- Encloses the drive that swings a small humanoid's right leg sideways.
- Datum: hip centre; x outward, y rearward, z up.
- Drive: 50 mm square about the y axis, back face at y = 38, with two M2 threads in it at x ±16.5, z 0. Its outer side has two free M3 threads, at y = 33.5, z ±15.5.
- On top of the drive a wire cover rises to z = 28.8.
- Underneath, a plug hood takes x ±17.2, y 23 to 38, down to z = −31.5. Its leads leave rearward.
- At the front, the drive is held in a 50 mm square plate from y = −24 to −20. A bracket joins it on the inner side, beyond x = −25.
- Room: the hanging hand passes at x = 33; the thigh turns below z = −43. The yoke that carries the thigh has its top at z = −37 when the leg hangs straight, and swings with the leg about the y axis, 60° outward and 15° inward.
- The drive gives off about 9 W when the robot stands on one leg.
- White, seen from all sides. It comes off for service with the leg in place.
- 100 a year.

The drive has neighbours at its front and inner side, so the cover is a box open on those two sides. It slides on from outside. Walls are 2.1 mm, with 0.4 mm of air to the drive and its wire cover. It ends 21 mm inboard of the hip's centre, short of the bracket.

The M3 threads in the drive's outer side stay unused, as the wall there is too thin to hide a screw's head. The cover is held by the M2 threads in the back. The rear wall is therefore 4 mm thick, and counterbores hide the M2 heads with 2 mm left under them.

A corner is cut from the floor and rear wall for the plug hood, reaching 17.6 mm outward. The leads leave through it, and the cover goes on with them plugged.

Five upright slots, 28 × 2.5 mm, pierce the outer wall beside the motor, but they cool little: the gap behind them is 0.4 mm, too narrow for air to flow through from the open inner side. The nine watts leave mostly through the walls and through the aluminium plate at the front. At the outer wall, gap and PA12 add 0.0004/0.026 + 0.0021/0.25 = 0.024 m²K/W to the 0.1 or so between a surface and still air, so for the same heat the drive's outer side runs about a quarter further above the room's temperature than if it were bare.

The lower outer corner is rounded by 7 mm along its length, so it reaches 36 mm from the y axis and clears the swinging yoke by 1 mm. The rear edges are rounded by 5 mm. The cover is sintered in PA12 and painted; slots, steps and counterbores need no tooling.

The model, in OpenSCAD:

```openscad
// Right hip cover. Its origin is the hip's centre. It is drawn with x outward and mirrored at the end, so in the result outward is -x.

$fn = 96;
eps = 0.01;

// The hip's joint module
side = 50;            // square housing
length = 63;
bolts = 42;           // square of the four housing screws
wire = 1.3;           // a phase wire, over its insulation
corner = (side - bolts) / 2;

COVER_DEPTH = 9;
DRIVER_HOLES = [16.5, -16.5];
KEEPER_EAR = 6.4;
KEEPER_Y = 14;
HOOD_Y = KEEPER_Y + KEEPER_EAR / 2;
MOTOR_PLUG_END = 21.5;
LEAD_WALL = 1;        // the lead cover's wall
BEND = 3;             // a wire's least bend radius, in diameters
CLEAR = 2.4;          // for the M2 screws
HIP_ROLL_Y = -25;
ALL = [-300, 300];

lead_x = max(side / 2 + 2, MOTOR_PLUG_END + BEND * wire);   // the motor's wires run down the outside of the -x wall
lead_room = lead_x + wire / 2 + 0.15;                       // to the inside of the lead cover

back = HIP_ROLL_Y + length;
half = side / 2;
top = lead_room + LEAD_WALL;   // the lead cover lies on top

wall = 2.5;
end_wall = 4;
edge = 5;             // fillet around the back

function across(half) = [-half, half];

// Sketch axes x, z; it extrudes forward, toward -y.
module at_y(y) {
    translate([0, y, 0]) rotate([90, 0, 0]) children();
}

// A box between two values on each axis.
module block(x, y, z) {
    translate([x[0], y[0], z[0]])
        cube([x[1] - x[0], y[1] - y[0], z[1] - z[0]]);
}

// Holes along y; points are (x, z).
module rounds(d, span, points) {
    at_y(span[1])
        for (p = points)
            translate(p) cylinder(d = d, h = span[1] - span[0]);
}

// Sketch: a rounded rectangle between two values on each axis.
module strip(u, v, radius) {
    translate([u[0] + radius, v[0] + radius])
        offset(r = radius)
            square([u[1] - u[0] - 2 * radius, v[1] - v[0] - 2 * radius]);
}

// A round post with a filleted foot.
module post(radius, fillet, h) {
    rotate_extrude()
        polygon(concat(
            [[0, 0]],
            [for (i = [0 : 24])
                let (a = -90 + i * 90 / 24)
                [radius - fillet + fillet * cos(a), fillet + fillet * sin(a)]],
            [[radius, h], [0, h]]
        ));
}

module shell() {
    r = corner + 3;
    at_y(back + end_wall)
        hull()
            for (x = across(half + wall - r), z = [-half - wall + r, top + wall - r])
                translate([x, z, 0]) post(r, edge, length + 1);
}

module vents() {
    for (i = [-2 : 2])
        translate([half, HIP_ROLL_Y + length / 2 + 3 + 8 * i, 0])
            rotate([0, 90, 0])
                hull()
                    for (z = across((28 - 2.5) / 2))
                        translate([z, 0, 0]) cylinder(d = 2.5, h = 5);
}

module hip_cover() {
    module_back = [for (x = DRIVER_HOLES) [x, 0]];   // the two tapped holes in a module's end cover
    difference() {
        shell();
        at_y(back)
            linear_extrude(length)
                strip([-side, half + 0.4], [-half - 0.4, top + 0.4], corner);
        block([-side, 4 - half], ALL, ALL);
        block([-side, HOOD_Y + 0.4], [back - COVER_DEPTH - 7, back + 5], [-side, 3 - half]);   // the plugs' way
        vents();
        rounds(CLEAR, [back - eps, back + end_wall + eps], module_back);
        rounds(4.6, [back + 2, back + end_wall + eps], module_back);
    }
}

mirror([1, 0, 0]) hip_cover();
```
